One insulating shaft carries all three blades of a 600 V switch through 45 degrees, beside arcs.

Heights are from the middle blade, up positive. The blades, 3 mm thick, are at −43, 0 and 43 mm, with 15 mm openings that have flats 13 mm apart. Frames with 12 mm bores lie at −67.5 to −70.5 and 104.5 to 107.5. A saddle of 16.6 mm bore gives support from 52.5 to 64.

A loose 5 mm cam starts at 72.5, with a 12 mm bore sleeve above. Its notch, 9.75 to 20 mm from the axis, drives the shaft on the side away from the blades. With the shaft at off, one driving face meets it 0.6 mm in front of the axis; the other, 66 degrees later, 10.6 mm behind.

Phase walls at ±21.5, about 7.5 mm thick, end 8.8 mm from the axis. They must centre the blades on their jaws.

If a contact sticks shut, the handle's 22.1 N m gives about 22.1 × 16 / 48 = 7.4 N m here. The snap spring, by then 18 degrees past dead centre, adds about 280 N × 7.8 mm = 2.2 N m, which makes 9.6 N m. At every opening the spring also throws the cam against the shaft's driven side with a blow. Make 1,500 yearly.

Three blades must stay in line and insulated from each other, so I mould the shaft round them in one shot. BMC, compression moulded, resists heat and arcs and stays stiff. The mould parts along the axis.

The shaft is 16 mm thick. Its plastic fills the blades' openings, and the flats turn them. Taking that core as only 13 mm round, 9.6 N m gives 16 × 9,600 / (π × 13³) = 22 MPa.

The ends step down to 11.7 mm journals. The upper one is long, because it carries cam and sleeve as well as the frame.

An arm 7 mm thick, just below the cam, holds a dog 5 mm high that enters the notch. The dog runs from 10.5 to 19 mm radius and is 11 mm across, 0.1 mm short of each driving face. At the arm's root the stress is about 650 × 6.75 / (7 × 11² / 6) = 31 MPa. This sum leaves out the cam's blow on opening. Before the mould is passed, sample shafts must work in the switch for its full rated number of operations without a crack at the arm's root.

Two 24 mm rims straddle each phase wall with about 0.3 mm of play. They set the blades to the jaws and lengthen the surface path between phases.

The model, in CadQuery:

```python
"""Rotor."""

from math import radians, tan
import cadquery as cq

PLATE = 3
HEAVY = 5
PLAY = 0.3
CENTRE, PITCH = 95, 43
POLES, WALLS = (-PITCH, 0, PITCH), (-PITCH / 2, PITCH / 2)
SHAFT, JOURNAL, END_PLAY = 16, 12, 0.8
DOG_RS = (10.5, 19)
DOG_SIDES = (0.5, -10.5)
ARM_T = 7
CAM_Y = 172.5
FRAME_YS = (27.5, 199.5)


def rotor_body():
    """z runs down from the middle pole; the rims lengthen the creepage and set the blades to the jaws, and an arm carries the dog."""
    cam, lower = CENTRE - CAM_Y + HEAVY + END_PLAY, CENTRE - FRAME_YS[0] - END_PLAY
    top, bottom, arm, dog = CENTRE - FRAME_YS[1] - PLATE - 2, lower + PLATE + 3, cam + ARM_T, cam - HEAVY
    r, j, cone = SHAFT / 2, (JOURNAL - PLAY) / 2, 0.1
    rims = [p for y in WALLS for z in (y - 6, y + 6) for p in ((r, z - 2), (12, z - 1.8), (12, z + 1.8), (r, z + 2))]
    rotor = (
        cq.Workplane("XZ")
        .polyline([(0, top - cone), (j, top), (j, cam), (r, cam), *rims, (r, lower), (j, lower), (j, bottom), (0, bottom + cone)])
        .close()
        .revolve(360, (0, 0, 0), (0, 1, 0))
        .edges("%CIRCLE")
        .edges("<Z or >Z")
        .fillet(1)
    )

    def section(inset):
        """The arm and its dog, drawn in by the draft."""
        inner, outer = -DOG_RS[0] - inset, -DOG_RS[1] + inset
        return [
            (-inset, cam + inset),
            (inner, cam + inset),
            (inner, dog + inset),
            (outer, dog + inset),
            (outer, arm - inset),
            (-inset, arm - inset),
        ]

    for side in DOG_SIDES:
        half = (
            cq.Workplane("XZ")
            .polyline(section(0)).close()
            .workplane(offset=-side)
            .polyline(section(abs(side) * tan(radians(1)))).close()
            .loft(ruled=True)
        )
        rotor = rotor.union(half)
    return rotor


def blade_seat():
    """The hub of a blade, as cut out of the shaft."""
    # two flats key it in the rotor
    key = (
        cq.Workplane("XY")
        .circle(SHAFT / 2 - 0.5)
        .extrude(PLATE / 2, both=True)
        .intersect(cq.Workplane("XY").box(SHAFT - 3, SHAFT, PLATE))
    )
    return cq.Workplane("XY").circle(11).extrude(PLATE / 2, both=True).cut(key)


rotor = rotor_body()
seat = blade_seat()
for z in POLES:
    rotor = rotor.cut(seat.translate((0, 0, z)))

result = rotor
```
